A round guard rail surrounds the head of a buoy's mast, so that a quay wall or a boat's side meets it before the lantern and antennas. It is carried by the ends of three spokes of a 6061 aluminium plate, 6.35 mm thick. The spokes are 70 mm wide, stand at -90, 30 and 150°, and end 277 mm from the mast's axis. A lightning rod's socket on one spoke reaches 246 mm out. People also grab the rail: it must take 350 N sideways anywhere. It lives in rain and sun, and 30 are made a year.

The worst grab is halfway between two spokes. Taken as a straight, simply supported beam of 502 mm, the rail sees 350 N × 0.502 m / 4 = 44 N m. A tube of 25.4 mm with a 2 mm wall has a section modulus of 798 mm³, so the stress is 55 MPa, about half the yield of welded 6061. The real arc is stiffer.

The alloy matches the spokes because the two are welded. The tube is rolled to a hoop of 290 mm centre-line radius, over eleven times its diameter, which is gentle enough to keep it round. Its inner side then just meets the spokes' ends, and it measures 605 mm overall.

Closing the hoop traps air that welding heats, so a 4 mm hole is drilled at 90°, midway between two spokes. It faces down, which keeps rain out and lets condensation drain.

The model, in FreeCAD:

```python
"""Ring."""

import FreeCAD as App
import Part
from FreeCAD import Vector

RING_R = 290
RING_D = 25.4
RING_WALL = 2
RING_VENT, RING_VENT_D = 90, 4  # lets the air out while its seam is welded

ring = Part.makeTorus(RING_R, RING_D / 2)
ring = ring.cut(Part.makeTorus(RING_R, RING_D / 2 - RING_WALL))

vent = Part.makeCylinder(RING_VENT_D / 2, RING_D, Vector(RING_R, 0, 0), Vector(0, 0, -1))
vent.rotate(Vector(0, 0, 0), Vector(0, 0, 1), RING_VENT)

result = ring.cut(vent)
Part.show(result)
```
